A gripper squeezes cartons between two jaws with 900 N. One jaw is a steel blade, 250 mm wide and 500 mm high, that has to slip out between two stacked cartons, so whatever goes on it must be thin. It needs a surface that grips cardboard: a carton weighs up to 30 kg, and friction on the two jaws together should hold three times that.

Measured from the blade's lower edge, cartons touch it up to about 435 mm, and short ones only over the lowest 85 mm. Countersunk screws sit from 383 mm upwards and must stay reachable. The surface slides past cardboard at every pick and release and is renewed when worn. Dry and dusty; 150 a year.

Three times 30 kg is 883 N. Two faces pressed with 900 N reach that at a friction coefficient of 0.5, which I expect of NBR on clean board; with dust it has to be tested.

One millimetre is enough, since the rubber must grip and not cushion, and it adds little to the gap between cartons. Even on a short carton, 900 N over some 82 x 244 mm is only 0.04 MPa.

The sheet is 246 x 378 mm. It starts 2 mm above the blade's lower edge and stays 2 mm inside its sides, so that no rubber hangs over the steel. That margin doesn't keep cardboard off its edges: square ones would stand 1 mm proud of the blade, where passing cardboard can catch and peel them. So the sheet is bevelled at 45 degrees through the full 1 mm before it is glued on, and all round, since the rounded corners would catch too. This leaves a gripping face of 244 x 376 mm. It ends 380 mm up, just under the lowest countersinks. Above that, tall cartons face bare steel 1 mm further back, which costs no grip. Corners of 6 mm resist lifting. Cut from sheet and glued on, it is easily replaced.

The model, in CadQuery:

```python
"""Blade facing. Lies on its glued face, z = 0; y is the height, and the blade's lower edge is at y = -603."""

import cadquery as cq

GRIPPER_W = 250
JAW_Z = (-603, -665)
JAW_PAD = (380, 3)
JAW_FACING = 1

width = GRIPPER_W - 4
bottom, top = JAW_Z[0] + 2, JAW_Z[0] + JAW_PAD[0]

outline = cq.Sketch().rect(width, top - bottom).vertices().fillet(6).reset()

result = (
    cq.Workplane("XY")
    .placeSketch(outline)
    .extrude(JAW_FACING, taper=45)  # bevelled all round, so that passing cardboard doesn't catch
    .translate((0, (bottom + top) / 2, 0))
)
```
